A robot's turntable needs a last mechanical stop that still lets it turn 180° both ways. Design the piece that its tongue runs into. It swings on a fixed 20 mm axle, which is the datum, and rests in a slot of the base: 58 mm long along the axle, with upper edges 68 mm to each side and 65 mm above the axle. It must lean 29° before it is caught.

The tongue passes between 117 and 155 mm above the axle, at a radius of 425 mm from the turning axis. The floor is 225 mm below. The motor can push with 7.8 kN m, and a crash adds the arm's swing. Left alone, the piece should stand upright. It is renewed after a crash, so keep it cheap. Oil mist; 1,500 a year plus spares.

Since a crash may use it up, this is a plain length of 56 mm bright C45 bar, faced, chamfered 2 mm and cross-drilled. The bar's own surface stays, and zinc protects it.

56 mm leaves 1 mm on each side in the slot and touches the slot's edge at 29°. The motor's peak is 7.8 / 0.425 = 18.4 kN, or 21 kN square to the leaning pin. It acts 28 mm beyond the slot's edge: 21,000 · 28 / 17,200 mm³ = 34 MPa. The rest of the strength is for the crash, whose energy is still to be tested.

The pin reaches 177 mm above the axle, past the tongue, and 190 mm below it. Its centre of mass lies 6.5 mm under the axle, so it hangs upright, 35 mm clear of the floor. The 20.25 mm hole turns freely on the axle.

CAD program (CadQuery, mm):

```python
"""Stop pin."""

import cadquery as cq

STOP_D = 56
STOP_UP = 177
STOP_DOWN = 190
STOP_AXLE = 20


blank = (
    cq.Workplane("XY", origin=(0, 0, -STOP_DOWN))
    .circle(STOP_D / 2)
    .extrude(STOP_DOWN + STOP_UP)
    .faces("<Z or >Z")
    .edges()
    .chamfer(2)
)

axle_hole = (
    cq.Workplane("YZ")
    .circle((STOP_AXLE + 0.25) / 2)
    .extrude(STOP_D / 2, both=True)
)

result = blank.cut(axle_hole)
```
